- Covers the electronics and cables on the back of a robot's large display.
- Datum: the middle of the display's flat back plate, 347 × 609 mm; heights are square to it. It has M3 threads 138 mm to each side, at the middle and 180 mm above and below.
- A controller board, 110 × 70 mm, is centred 122 mm below the middle and stands 15 mm high.
- Two mounting brackets leave from the middle, 49 mm apart over their outer faces and 124 mm high. They stand square to the plate for the first 9 mm, and then run back level while the display leans 15 degrees. This part is slid over them.
- The robot's body leaves 27 mm behind the plate.
- The display gives off 24 W.
- Visitors see it from the side. 200 per year.

This is a shallow, visible cover without load, so it is vacuum formed in ABS and cut out on a router. The wall is 2.5 mm.

It measures 290 × 450 mm, which reaches all six threads. A flat rim, 18 mm wide, takes the screws, and inside it a dome with sides drafted 20 degrees rises to 26 mm. That stays 1 mm inside the room behind. Its inside height of 23.5 mm clears the board by 8.5 mm.

The window for the brackets is 54 × 130 mm, 2.5 mm clear at each side. It sits 4.2 mm above the middle: the brackets start to climb only 9 mm behind the plate, and at the dome's top they have climbed (24.75 − 9) × tan 15° = 4.2 mm. That leaves 2.7 mm above and below them, and 2 mm at the rounded corners. A climb counted from the plate itself, 24.75 × tan 15° = 6.6 mm, would put the window 2.4 mm too high, and its lower rounded corners would touch the brackets.

Heat leaves by convection. Nine slots of 24 × 4 mm near the bottom let air in, and nine near the top let it out.

The model, in CadQuery:

```python
"""Display back."""

import math
import cadquery as cq

VENT_L = 24
VENT_W = 4
VENT_PITCH = 8
DISPLAY_LEAN = 15
BACK_W, BACK_H, BACK_RIM, BACK_HIGH, BACK_WALL, BACK_DRAFT = 290, 450, 18, 26, 2.5, 20  # the display's back cover
COWL_W, COWL_H = 58, 130
BRACKET_KNEE = 9  # the brackets stand square to the plate up to here, and then run back level
SIDES = (1, -1)


def tan(angle):
    return math.tan(math.radians(angle))


BACK_SCREWS = [(s * (BACK_W / 2 - 7), v) for s in SIDES for v in (-180, 0, 180)]


def tapered(low, high, rise, edge):
    """A drafted block between two outlines, with a rounded upper edge."""
    return (
        cq.Workplane("XY")
        .placeSketch(low, high.moved(cq.Location((0, 0, rise))))
        .loft(ruled=True)
        .faces(">Z")
        .edges()
        .fillet(edge)
    )


def rounded(w, h, r):
    return cq.Sketch().rect(w, h).vertices().fillet(r).reset()


def back_skin(inset, past=0):
    """The display's back cover as a solid: a low drafted dome on its rim."""
    rise = BACK_HIGH - BACK_WALL
    less = BACK_RIM + inset * tan(45 - BACK_DRAFT / 2)
    top = less + rise * tan(BACK_DRAFT)
    rim = BACK_WALL - inset
    dome = tapered(
        rounded(BACK_W - 2 * less, BACK_H - 2 * less, 50 - less),
        rounded(BACK_W - 2 * top, BACK_H - 2 * top, 50 - top),
        rise,
        7 - inset,
    )
    root = cq.selectors.BoxSelector(
        (1 - BACK_W / 2, 1 - BACK_H / 2, rim - 0.01),
        (BACK_W / 2 - 1, BACK_H / 2 - 1, rim + 0.01),
    )
    return (
        cq.Workplane("XY", origin=(0, 0, -past))
        .box(BACK_W + 2 * past, BACK_H + 2 * past, rim + past, centered=(True, True, False))
        .union(dome.translate((0, 0, rim)))
        .edges(root)
        .fillet(2 + inset)
    )


def back_block(high):
    """The cover's outline with all its openings, as a straight block."""
    cowl_v = (BACK_HIGH - BACK_WALL / 2 - BRACKET_KNEE) * tan(DISPLAY_LEAN)
    brackets = (  # for the brackets
        cq.Workplane("XY", origin=(0, cowl_v, 0))
        .placeSketch(rounded(COWL_W - 4, COWL_H, 4))
        .extrude(high)
    )
    vents = (  # vents
        cq.Workplane("XY")
        .rarray(2 * VENT_PITCH, 2 * 165, 9, 2)
        .slot2D(VENT_L, VENT_W, 90)
        .extrude(high)
    )
    screws = cq.Workplane("XY").pushPoints(BACK_SCREWS).circle(4 / 2).extrude(high)
    return (
        cq.Workplane("XY")
        .placeSketch(rounded(BACK_W, BACK_H, 20))
        .extrude(high)
        .cut(brackets)
        .cut(vents)
        .cut(screws)
    )


def make_display_back():
    return (
        back_block(BACK_HIGH + 1)
        .intersect(back_skin(0, 5))
        .cut(back_skin(BACK_WALL, 10))
    )


result = make_display_back()
```
